A safety sensor has to detect a magnet in the lid of a wafer coater, but it sits under a ledge that gets wet with resist and solvents. We need a housing that keeps it dry.

Heights are from the ledge's top face. The ledge is 1.5 mm 316L sheet and can be given a round hole. With the lid shut, a thin steel sheet in the lid lies at 29 mm and the magnet's face at 29.5 mm. The sensor has an M12 × 1 thread, 42 mm long, with a thin lock nut. It comes from below and switches reliably up to 8 mm from the magnet. The lid moves close by, so stay within 20 mm diameter above the ledge. Nothing may leak through. Quantity: 60 a year.

Liquid on the ledge rules out any opening at the top, so the sensor must feel its magnet through a closed roof. Austenitic 316L lets the field pass, stands the solvents and welds to a ledge of the same steel.

The housing is turned from 18 mm bar, 36 mm long. It stands 28 mm above the ledge, which leaves 1 mm under the lid's steel sheet, and its open end lies on the dry side. The roof is faced to 1 mm. With the sensor's tip 31 mm in, the distance to the magnet is 4 mm of air, 1 mm of roof, 1 mm of gap and 0.5 mm of sheet: 6.5 mm, against 8 allowed.

The M12 × 1 thread runs 33 mm deep, so the tip can still be set closer. Around it the wall is 3 mm, which bears welding to the thin ledge.

CAD program (build123d, mm):

```python
"""Sensor thimble. Welded into the ledge; the sensor screws in from the dry side, and feels its magnet through the roof.

The open end is at z = 0, and the ledge's top face at z = 8."""

from build123d import *

LEAD_IN = 0.5
THIMBLE_D = 18
THIMBLE_L = 36
THIMBLE_ROOF = 1
THIMBLE_THREAD_L = 33
THIMBLE_DRILL = 11
SENSOR_D = 12


def outline(points, plane=Plane.XY):
    """A closed outline through the points; a third number rounds that corner."""
    with BuildSketch(plane) as sketch:
        Polygon(*[point[:2] for point in points], align=None)
        for x, y, radius in [point for point in points if len(point) == 3]:
            fillet(sketch.vertices().sort_by_distance((x, y, 0))[0], radius)
    return sketch.sketch


def section(points, base=0):
    """Half the section of a round piece, as radius and height; the height `base` is the piece's origin."""
    return outline([(r, z - base, *corner) for r, z, *corner in points], Plane.XZ)


r, tapping, drill, roof = THIMBLE_D / 2, SENSOR_D / 2, THIMBLE_DRILL / 2, THIMBLE_L - THIMBLE_ROOF
with BuildPart() as thimble:
    revolve(section([(tapping, 0), (r - LEAD_IN, 0), (r, LEAD_IN), (r, THIMBLE_L - LEAD_IN), (r - LEAD_IN, THIMBLE_L), (0, THIMBLE_L),
                     (0, roof), (drill, roof), (drill, THIMBLE_THREAD_L), (tapping, THIMBLE_THREAD_L)]), axis=Axis.Z)

result = thimble.part
```
